A driverless pallet truck needs a floor for its body, which passes the drive wheel's load into the body's walls. Positions are from the steering axis, on the centre line.

- The surrounding wall's inner face is 375 mm to each side and 180 mm ahead. The rear wall is 275 mm behind.
- Two pedestals, 102 mm across the truck and 127 mm along it, stand on top at 245 mm to each side. Together they carry 9.1 kN.
- The drive unit sweeps a radius of 173 mm through the floor. To come out, it moves 58 mm forward and is then lifted clear.
- Below hang two castors, centred 264 mm to each side and 70 mm behind, each with four 9 mm holes at 80 × 60 mm.
- Linkages 89 mm wide, centred 185 mm to each side, swing through from 175 mm behind to the rear wall.
- Grommets for 30 mm holes sit at (±300, 90 ahead), (±335, 210 behind) and (90 to the left as seen from the front, 235 behind).
- Indoors; 200 a year.

The pedestals set the thickness. Each brings 4.55 kN about 130 mm from the side wall. If only a strip as wide as the pedestal carries it, 15.9 mm plate sees 4,550 × 130 / (127 × 15.9² / 6) = 111 MPa. A 9.5 mm plate would see about 310 MPa, above the yield of S235.

The plate is laser cut, drilled and tapped, then welded to the walls. Its central opening is 360 mm wide with a rounded end, which leaves 7 mm round the sweeping drive. It runs out through the front edge, so the unit can move forward before it is lifted.

One bolt of each castor comes up under a closed pedestal, where no nut can be held. All eight castor holes are therefore tapped M8 in the plate. Two notches, 100 mm wide, open the rear edge for the linkages, with 5 mm on each side.

CAD program (build123d, mm):

```python
"""Base deck, with its underside on z = 0. The front faces -y, and the steering axis is at x = 0, y = -45."""

import math
from build123d import *

T95 = 9.53
T159 = 15.88
SIDES = (-1, 1)
FRONT_Y, FRONT_R, FRONT_ARC, CORNER_R, HALF, BACK_Y = -235, 2000, 8, 95, 385, 230
BASE_WAYS, REAR_WAY = [(300, -135), (335, 165)], (-90, 190)
WAY_D = 30
DRIVE_Y = -45
CASTOR_X = 264
CASTOR_Y = 25
CASTOR_BOLTS = (80, 60)
FORK_X = 185
LINK_WAY_Y = 108
LINK_WAY_W = 100


def sin(a):
    return math.sin(math.radians(a))


def cos(a):
    return math.cos(math.radians(a))


def polar(r, a):
    return Vector(r * cos(a), r * sin(a))


def grid(w, h, x=0, y=0):
    return [(x + i * w / 2, y + j * h / 2) for i in SIDES for j in SIDES]


def both(spots):
    return [(s * x, y) for s in SIDES for x, y in spots]


def up(z):
    return Plane.XY.offset(z)


def on(plane, spots):
    return [Location(plane) * Pos(x, y) for x, y in spots]


def plan_points(inset=0, y=FRONT_Y, half=HALF, corner=CORNER_R, draft=0):
    """The right half of the plan: end of the front arc, end of the flat, centre of the corner, end of the corner."""
    flat = (half - FRONT_R * sin(FRONT_ARC) - corner * (cos(draft) - sin(FRONT_ARC))) / cos(FRONT_ARC)
    a = Vector(0, y + FRONT_R) + polar(FRONT_R - inset, FRONT_ARC - 90)
    b = a + polar(flat, FRONT_ARC)
    centre = b + polar(corner - inset, FRONT_ARC + 90)
    return a, b, centre, centre + polar(corner - inset, -draft)


def outline(*corners):
    """A polygon of (x, y), or (x, y, radius) for a round corner."""
    with BuildSketch() as sketch:
        Polygon(*[tuple(c)[:2] for c in corners], align=None)
        for x, y, r in (c for c in corners if isinstance(c, tuple) and len(c) == 3 and c[2]):
            fillet(sketch.vertices().sort_by_distance((x, y, 0))[0], r)
    return sketch.sketch


def rect(x0, x1, y0, y1, r=0):
    return outline((x0, y0, r), (x1, y0, r), (x1, y1, r), (x0, y1, r))


def centred(w, h, r=0, x=0, y=0):
    return rect(x - w / 2, x + w / 2, y - h / 2, y + h / 2, r)


def plan_line(inset=0, back=BACK_Y, y=FRONT_Y, half=HALF, corner=CORNER_R, draft=0):
    """The plan's edge, from the rear left round the front to the rear right."""
    a, b, centre, c = plan_points(inset, y, half, corner, draft)
    mid, end = centre + polar(corner - inset, -45), c + polar((back - c.Y) / cos(draft), 90 - draft)
    la, lb, lmid, lc, lend = [Vector(-p.X, p.Y) for p in (a, b, mid, c, end)]
    line, arc = Edge.make_line, Edge.make_three_point_arc
    return Wire([line(lend, lc), arc(lc, lmid, lb), line(lb, la), arc(la, (0, y + inset), a), line(a, b), arc(b, mid, c), line(c, end)])


def plan(inset=0, back=BACK_Y, back_r=0, **shape):
    edge = plan_line(inset, back, **shape)
    face = Face(Wire([*edge.edges(), Edge.make_line(edge @ 1, edge @ 0)]))
    return face.fillet_2d(back_r, [v for v in face.vertices() if abs(v.Y - back) < 0.01]) if back_r else face


def pad(sketch, z0, z1, plane=Plane.XY, mode=Mode.ADD):
    """Extrudes a sketch between two heights over a plane."""
    extrude(Location(plane.offset(z0)) * sketch, amount=z1 - z0, dir=plane.z_dir, mode=mode)


def cut(sketch, z0, z1, plane=Plane.XY):
    pad(sketch, z0, z1, plane, Mode.SUBTRACT)


def drill(d, spots, plane, depth, above=0.5):
    """Holes down from a plane."""
    with Locations(*[place * Pos(0, 0, above) for place in on(plane, spots)]):
        Cylinder(d / 2, depth + above, align=(Align.CENTER, Align.CENTER, Align.MAX), mode=Mode.SUBTRACT)


def pierce(t, *patterns):
    """Holes through a plate that lies on z = 0, as (diameter, spots)."""
    for d, spots in patterns:
        drill(d, spots, up(t), t + 0.5)


with BuildPart() as p:
    pad(plan(T95), 0, T159)
    cut(rect(-180, 180, -500, DRIVE_Y + 180, 175), 0, T159)
    for s in SIDES:
        cut(centred(LINK_WAY_W, 2 * (BACK_Y - LINK_WAY_Y), 8, s * FORK_X, BACK_Y), 0, T159)
    pierce(T159, (8, both(grid(*CASTOR_BOLTS, CASTOR_X, CASTOR_Y))), (WAY_D, both(BASE_WAYS) + [REAR_WAY]))

result = p.part
```
